This bracket joins a swinging leg link to its pivot at the hip end of a knee trainer. The datum is the pivot axis.

The pivot shaft ends in a flat head, 34 mm across and 8 mm thick, with two M5 threads 24 mm apart on a line at 49 degrees to the link, rising away from the tube. A housing wall lies 1.5 mm inboard of the head's inner face. The link is a stainless tube, 16 mm outside; its axis passes 53 mm from the pivot axis, and its end lies 48 mm along from it. When someone leans on the machine, 630 N runs along the tube. The bracket swings through almost a right angle with the mattress 25 mm below the pivot, in sight and often wiped. 1,000 are made each year.

The force passes 53 mm from the pivot, so the tube's root sees 630 N × 53 mm = 33 N m. A solid block takes that simply, and 1,000 a year doesn't pay for a die. It is milled from 6061 and polished.

The block is 20 mm thick. The tube sits 19 mm deep in a reamed socket, where the moment gives a peak pressure of about 35 MPa. The walls above and below the bore, where that pressure acts, are 5.5 and 6 mm; the side walls need only 2 mm. An M5 set screw from below backs up the bond.

The shaft's head sinks flush into an 8 mm pocket, so nothing stands out toward the housing. The screws come from outside with their heads 5 mm deep, and 7 mm of metal stays between. Round the pivot the outline has a 19 mm radius, which keeps 6 mm off the mattress.

CAD program (FreeCAD, mm):

```python
"""Near hip bracket."""

from math import acos, atan2, cos, hypot, radians, sin, tan
import FreeCAD as App
import Part
from FreeCAD import Vector

SIDES = (-1, 1)
PITCH = {3: 0.5, 4: 0.7, 5: 0.8, 6: 1.0, 8: 1.0}  # the M8 is a fine thread
LINK_OFFSET = 53  # base pivot to the lower link's axis
INNER_D = 16
HIP_T, HIP_R, HIP_FACE, HIP_TOP, HIP_HEEL, HIP_CHIN, HIP_SOCKET, HIP_SEAT = 20, 19, 67, 66.5, 48, 39, 19, 5
TRUNNION_D = 34
TRUNNION_T = 8
TRUNNION_SCREW_R = 12
TRUNNION_CLOCK = 49


def rod(d, z0, z1, draft=0, x=0, y=0):
    """A round post from z0 to z1 that narrows toward z1 by its draft."""
    r, height = d / 2, abs(z1 - z0)
    base, along = Vector(x, y, z0), Vector(0, 0, z1 - z0)
    if draft:
        return Part.makeCone(r, r - height * tan(radians(draft)), height, base, along)
    return Part.makeCylinder(r, height, base, along)


def tapped(at, along, size, depth):
    """A through thread, with two pitches of runout."""
    return [Part.makeCylinder(size / 2, depth + 2 * PITCH[size], at, along)]


def reamed(at, along, size, depth):
    """What drill, reamer and countersink take out."""
    r = (round(size - 0.2, 1) if size <= 13 else round(size) - 0.5) / 2
    wide = size / 2
    mouth = round(size + 0.6, 1) / 2
    return [Part.makeCone(mouth, wide, mouth - wide, at, along),
            Part.makeCylinder(wide, depth, at, along),
            Part.makeCone(r, 0, 0.6 * r, at + along * depth, along)]


HIP_TURN = 90 - TRUNNION_CLOCK  # the link's direction in a hip bracket, whose two screws lie on y
HIP_SCREWS = [(0, side * TRUNNION_SCREW_R) for side in SIDES]
HIP_SET_SCREW = 8 - HIP_FACE


def hip_outline(z):
    def touch(x, y, side):
        angle = atan2(y, x) + side * acos(HIP_R / hypot(x, y))
        return Vector(HIP_R * cos(angle), HIP_R * sin(angle), z)
    heel = touch(-HIP_HEEL, HIP_TOP, -1)
    chin = touch(-HIP_FACE, HIP_CHIN, 1)
    sides = Part.makePolygon([heel, Vector(-HIP_HEEL, HIP_TOP, z), Vector(-HIP_FACE, HIP_TOP, z),
                              Vector(-HIP_FACE, HIP_CHIN, z), chin])
    arc = Part.Arc(chin, Vector(HIP_R, 0, z), heel).toShape()
    return Part.Face(Part.Wire(sides.Edges + [arc]))


HIP_HOLES = (reamed(Vector(-HIP_FACE, LINK_OFFSET, 0), Vector(1, 0, 0), INNER_D + 0.03, HIP_SOCKET)
             + tapped(Vector(HIP_SET_SCREW, HIP_CHIN - 11, 0), Vector(0, 1, 0), 5, LINK_OFFSET - HIP_CHIN + 3))
side = -1

# outline and link holes are drawn square to the link, then turned
part = hip_outline(-HIP_T / 2).extrude(Vector(0, 0, HIP_T))
for tool in HIP_HOLES:
    part = part.cut(tool)
part.rotate(Vector(0, 0, 0), Vector(0, 0, 1), HIP_TURN)

part = part.cut(rod(TRUNNION_D, side * HIP_T, side * (HIP_T / 2 - TRUNNION_T)))
part = part.cut(rod(TRUNNION_D + 0.6, side * HIP_T / 2, side * (HIP_T / 2 - 1), 45))
for x, y in HIP_SCREWS:
    part = part.cut(rod(5.5, -HIP_T, HIP_T, 0, x, y))
    part = part.cut(rod(10, -side * HIP_T, -side * (HIP_T / 2 - HIP_SEAT), 0, x, y))

result = part.removeSplitter()
Part.show(result)
```
